Inside a machine's base, two circuit boards of 160 x 100 mm and about 3 kg of cable need a support that spans from a front rail to a power box, in dry room air; 60 are needed a year. With x = 0 at the box's left side, y = 0 at the frame's front and z = 0 at the rail's underside, the rail has M5 threads at x = -137 and -27, y = 30, the box takes screws from inside at y = 1177 and 1205, z = -15, frame legs limit the width at x = -172, and a generator's top lies at z = -100. Each board stands on four press-in standoffs of 4.2 mm on an 82 x 76 mm pattern, cables run lengthwise beside the boards, and one heater cable must pass down near the rear.

The span is about 1.16 m and the load is light, so stiffness decides. I fold a channel from 2 mm galvanised sheet, which needs no paint.

- **Section:** 167 mm wide with 25 mm lips turned down, 1200 mm long. With about 7 kg including its own weight it sags by about 0.4 mm as a simple beam. A flat sheet has under a hundredth of that stiffness and would hang by some 60 mm.
- **Fixing:** the flat top is screwed up against the rail. At the rear the right lip lies on the box's side, with two pilot holes for tapping screws. Only that one lip is held there, which is enough for this load.
- **Boards:** they stand one behind the other in the middle, with a cable lane on each side.
- **Cables:** ten pairs of 3 x 8 mm slots take cable ties. A 20 mm hole with a bush passes the heater cable.

The model, in build123d:

```python
"""Card shelf. Here the box's left side is at x = -323 and the frame's front at y = 120; z = 0 is the rail's underside, and so the shelf's top."""

from build123d import *

T = 1.5  # only the default of folded(); this shelf is PLATE_T thick, and its inside bend radius is one thickness
CLEAR = {3: 3.4, 4: 4.5, 5: 5.5, 6: 6.6, 8: 9}
PILOT = 3.3  # for 4.2 tapping screws
TUBE = 50
INDEXER_Z = 430
POWER_X = (-335, 200)
DECK_HOLE = 20
PLATE_T = 2
SHELF_X, SHELF_Y, SHELF_Z, SHELF_LIP = (-490, POWER_X[0] + 12), (135, 1335), INDEXER_Z - TUBE, 25
SHELF_FRONT_SCREWS, SHELF_REAR_SCREWS = [(x, 150) for x in (-460, -350)], [(y, SHELF_Z - 15) for y in (1297, 1325)]
BUS_LANE, CARD_X, SIGNAL_LANE, CARD_Y, HEATER_WAY = -472, -410, -342, (560, 830), (-410, 1190)
SHELF_TIES = {BUS_LANE: (500, 690, 880, 1070, 1170), CARD_X: (1110,), SIGNAL_LANE: (320, 1060, 1190, 1310)}
STANDOFF_D = 4.2
PLUG_ROW = 38
BOARD_HOLES = [(x, y) for x in (-41, 41) for y in (-PLUG_ROW, PLUG_ROW)]
CUT = Mode.SUBTRACT
AXES = {"X": Vector(1, 0, 0), "Y": Vector(0, 1, 0), "Z": Vector(0, 0, 1)}


def across(axis, level):
    return {"X": Plane.YZ.offset(level), "Y": Plane.XZ.offset(-level), "Z": Plane.XY.offset(level)}[axis]


def shifted(places, u, v):
    return [(a + u, b + v) for a, b in places]


def oblong(u0, u1, v0, v1, radius=0):
    return [(u0, v0, radius), (u1, v0, radius), (u1, v1, radius), (u0, v1, radius)]


def outline(corners):
    """A sketch through corners (u, v) or (u, v, radius)."""
    with BuildSketch() as sketch:
        Polygon(*[c[:2] for c in corners], align=None)
        for radius in sorted({c[2] for c in corners if len(c) > 2 and c[2]}):
            spots = [Vector(c[:2]) for c in corners if c[2:] == (radius,)]
            fillet([v for v in sketch.vertices() if any((Vector(v) - s).length < 1e-4 for s in spots)], radius)
    return sketch.sketch


def prism(axis, shape, start, end, mode=Mode.ADD):
    sketch = outline(shape) if isinstance(shape, list) else shape
    extrude(across(axis, start) * sketch, amount=end - start, dir=AXES[axis], mode=mode)


def boss(axis, d, start, end, at=((0, 0),), mode=Mode.ADD):
    with Locations(*[across(axis, (start + end) / 2).location * Pos(u, v) for u, v in at]):
        Cylinder(d / 2, abs(end - start), mode=mode)


def bore(axis, d, start, end, at=((0, 0),)):
    boss(axis, d, start, end, at, CUT)


def folded(axis, line, start, end, t=T, radius=None):
    """Bent sheet: line is one face, the thickness lies to its left."""
    points = [Vector(p) for p in line]
    ways = [(b - a).normalized() for a, b in zip(points, points[1:])]
    face, back, r = [], [], radius or t
    for point, before, after in zip(points, ways[:1] + ways, ways + ways[-1:]):
        mitre = Vector(-before.Y - after.Y, before.X + after.X) * (t / (1 + before.dot(after)))
        turn = before.cross(after).Z
        near, far = (0, 0) if abs(turn) < 1e-6 else (r + t, r) if turn > 0 else (r, r + t)
        face.append((point.X, point.Y, near))
        back.append((point.X + mitre.X, point.Y + mitre.Y, far))
    prism(axis, face + back[::-1], start, end)


def recess(axis, level, depth, at, length, width):
    """A socket's mouth or a window; it runs from that level, along the axis if depth is positive."""
    u, v = at
    prism(axis, oblong(u - length / 2, u + length / 2, v - width / 2, v + width / 2), level, level + depth, CUT)


left, right = SHELF_X
with BuildPart() as part:
    folded("Y", [(right, -SHELF_LIP), (right, 0), (left, 0), (left, -SHELF_LIP)], *SHELF_Y, PLATE_T)
    bore("Z", CLEAR[5], -PLATE_T, 0, SHELF_FRONT_SCREWS)
    bore("X", PILOT, right - PLATE_T, right, shifted(SHELF_REAR_SCREWS, 0, -SHELF_Z))
    bore("Z", STANDOFF_D, -PLATE_T, 0, [(CARD_X + v, y + u) for y in CARD_Y for u, v in BOARD_HOLES])
    bore("Z", DECK_HOLE, -PLATE_T, 0, [HEATER_WAY])
    for at in [(x + side * 5, y) for x, row in SHELF_TIES.items() for y in row for side in (-1, 1)]:  # for cable ties
        recess("Z", 0, -PLATE_T, at, 3, 8)

result = part.part
```
